Three wrist motors of a robot arm, 27 kg in all, sit on the lid of a grease-filled gear case that swings with the elbow; 1,500 lids a year. Looking along the shaft axis from the gear case, with the joint face as datum, nine M6 screws lie at (10, 101), (−72, 72), (−101, −5), (−40, −103), (55, −177), (165, −177), (215, −125), (215, −22) and (215, 55), and two 6 mm dowels at (−38, 94) and (105, −177). Each motor has a 130 mm flange, a 110 mm pilot and four M8 on 145: two stand 18 mm behind the face at (130.3, −92.9) and (134.6, 38.6), their 43.5 mm pinions meshing with gears in the case, and the third stands on the axis, 103 mm behind, to leave room for a coupling. A 55 × 13 mm shaft bearing and a 47 × 7 mm seal share that axis, and the motors peak at 30 N m.

The lid rides on the elbow, so its weight costs drive torque, while 30 N m and 27 kg load it lightly. That points to aluminium, and the tower for the third motor to a casting: A356, sand-cast and milled from both sides.

The plate is 14 mm thick, thickened to 18 mm under the two geared motors. Their pinions pass through 54 mm holes, so each motor comes out with its pinion on. The third motor stands on a hollow square tower with about 100 mm inside for the coupling. Straight outer sides would tear the sand over their 90 mm, so they taper by 1° a side, inward from 128 mm at the plate to about 125 mm at the motor, since the lower geared motor's flange stands only 1.3 mm from the tower's foot.

The pinions mesh with gears in the case, so the motors' positions set the tooth play; the two dowels, in 6.1 mm holes, place them to about 0.05 mm, and the nine screws only clamp. The shaft bearing sits at the joint face with the seal right behind it, which keeps grease out of the tower. The motors' M8 threads are 18 mm deep, to suit the soft metal. Under the two geared motors that is the whole thickness, so these eight holes open into the grease, and their screws go in with a thread lock that also seals. Liquid gasket seals the joint face and all three motors' flanges.

The model, in FreeCAD:

```python
"""Gear cover. x runs along the shaft axis toward the gear case, and the joint face lies at x = 185, not at zero.
Seen from the case, y runs right and z up. J4 and J5 are the two geared motors, J6 is the third."""

import math
import FreeCAD as App
import Part
from FreeCAD import Vector

STOCK = 3
EDGE = 0.5  # lead-in of bored seats
PITCH = {3: 0.5, 4: 0.7, 5: 0.8, 6: 1, 8: 1.25, 10: 1.5, 12: 1.75, 16: 2, 20: 2.5}
CLEAR = {3: 3.4, 4: 4.5, 5: 5.5, 6: 6.6, 8: 9, 10: 11, 12: 13.5, 16: 17.5, 20: 22}
COUNTERBORE = {4: 8, 5: 10, 6: 11, 8: 15, 10: 18, 12: 20, 16: 26}
X = Vector(1, 0, 0)


def polar(r, angle):
    return r * math.cos(math.radians(angle)), r * math.sin(math.radians(angle))


def ring(count, r, start=0):
    return [polar(r, start + 360 * k / count) for k in range(count)]


MOTOR_PILOT, MOTOR_CIRCLE = 110, 145
GEAR_BACK = 185
GEAR_CASE_R = 108
GEAR_CASE = [(-GEAR_CASE_R, GEAR_CASE_R, 107), (222, GEAR_CASE_R, 45), (222, -184, 45), (31, -184, 45), (-GEAR_CASE_R, -45, 100)]
J4_MOTOR_AT, J5_MOTOR_AT = polar(160, -35.5), polar(140, 16)  # the two geared motors, from the shaft axis
PINION_WAY = 54
GEAR_COVER, J6_MOTOR_X = 18, 82
TOWER = [(J6_MOTOR_X - STOCK, 124.8), (GEAR_BACK, 128.5)]  # x and width at its ends: 1 degree of draft a side, and 128 where it leaves the plate
BEARING_OUTSIDE, BEARING_WIDTH = 55, 13
REAR_SEAL = (28, 47, 7)
REAR_SEAL_X = GEAR_BACK - BEARING_WIDTH
REAR_CORE = 41
GEAR_COVER_SCREWS = [(10, 101), (-72, 72), (-101, -5), (-40, -103), (55, -177), (165, -177), (215, -125), (215, -22), (215, 55)]
GEAR_COVER_DOWELS = [(-38, 94), (105, -177)]
WRIST_MOTORS = [(GEAR_BACK - GEAR_COVER, *J4_MOTOR_AT), (GEAR_BACK - GEAR_COVER, *J5_MOTOR_AT), (J6_MOTOR_X, 0, 0)]


def tapped(at, m, thread):
    """A tapped hole from its mouth, along x."""
    r = round(m - PITCH[m], 1) / 2
    deep = thread + 3 * PITCH[m]
    return [Part.makeCylinder(m / 2, thread, at, X),
            Part.makeCylinder(r, deep, at, X),
            Part.makeCone(r, 0, 0.6 * r, at + X * deep, X)]


def bored(mouth, way, d, deep):
    """A fitting seat with a lead-in, from its mouth, along way: H7."""
    return [Part.makeCylinder(d / 2, deep, mouth, way),
            Part.makeCone(d / 2 + EDGE, d / 2, EDGE, mouth, way)]


def corner_runs(x, points):
    """Start, middle, end and radius of the arc at each corner of a closed outline."""
    runs = []
    for a, b, c in zip([points[-1], *points], points, [*points[1:], points[0]]):
        at, r = Vector(x, b[0], b[1]), b[2]
        u = (Vector(x, a[0], a[1]) - at).normalize()
        v = (Vector(x, c[0], c[1]) - at).normalize()
        half = u.getAngle(v) / 2
        middle = (u + v).normalize() * (r * (1 / math.sin(half) - 1))
        runs.append((at + u * (r / math.tan(half)), at + middle, at + v * (r / math.tan(half)), r))
    return runs


def rounded(x, points):
    """A closed outline across the shaft axis; the third number rounds that corner."""
    runs = corner_runs(x, points)
    edges = []
    for a, b in zip(runs, [*runs[1:], runs[0]]):
        edges.append(Part.Arc(a[0], a[1], a[2]).toShape())
        edges.append(Part.LineSegment(a[2], b[0]).toShape())
    return Part.Wire(edges)


def square(x, y, z, w, r):
    h = w / 2
    return rounded(x, [(y - h, z - h, r), (y + h, z - h, r), (y + h, z + h, r), (y - h, z + h, r)])


def gear_cover_casting():
    plate = Part.Face(rounded(GEAR_BACK - 14, GEAR_CASE)).extrude(X * 14)
    pads = [Part.Face(square(GEAR_BACK - GEAR_COVER, *at, 128, 12)).extrude(X * GEAR_COVER) for at in (J4_MOTOR_AT, J5_MOTOR_AT)]
    tower = Part.makeLoft([square(x, 0, 0, w, 12) for x, w in TOWER], True, False)
    casting = plate.multiFuse([*pads, tower]).removeSplitter()

    room = Part.makeCone(50, 48, 160 - 74, Vector(74, 0, 0), X)
    room = room.makeFillet(10, [e for e in room.Edges if e.CenterOfMass.x > 159])
    casting = casting.cut(room)
    casting = casting.cut(Part.makeCylinder(REAR_CORE / 2, 120, Vector(GEAR_BACK + STOCK - 120, 0, 0), X))
    for y, z in (J4_MOTOR_AT, J5_MOTOR_AT):
        casting = casting.cut(Part.makeCylinder(PINION_WAY / 2, 120, Vector(GEAR_BACK + STOCK - 120, y, z), X))
    return casting


cuts = [Part.makeBox(STOCK + 0.5, 134, 134, Vector(J6_MOTOR_X - STOCK - 0.5, -67, -67))]
cuts += bored(Vector(GEAR_BACK, 0, 0), -X, BEARING_OUTSIDE, BEARING_WIDTH)
cuts += bored(Vector(REAR_SEAL_X, 0, 0), -X, *REAR_SEAL[1:])
for x, y, z in WRIST_MOTORS:
    cuts += bored(Vector(x, y, z), X, MOTOR_PILOT, 7)
    for u, v in ring(4, MOTOR_CIRCLE / 2, 45):
        cuts += tapped(Vector(x, y + u, z + v), 8, 18)
for y, z in GEAR_COVER_SCREWS:
    cuts.append(Part.makeCylinder(COUNTERBORE[6] / 2, 2.5, Vector(GEAR_BACK - 12, y, z), -X))
    cuts.append(Part.makeCylinder(CLEAR[6] / 2, 16, Vector(GEAR_BACK - 14.5, y, z), X))
for y, z in GEAR_COVER_DOWELS:
    cuts.append(Part.makeCylinder(6.1 / 2, 16, Vector(GEAR_BACK - 15, y, z), X))

result = gear_cover_casting()
for cut in cuts:
    result = result.cut(cut)
result = result.removeSplitter()
Part.show(result)
```
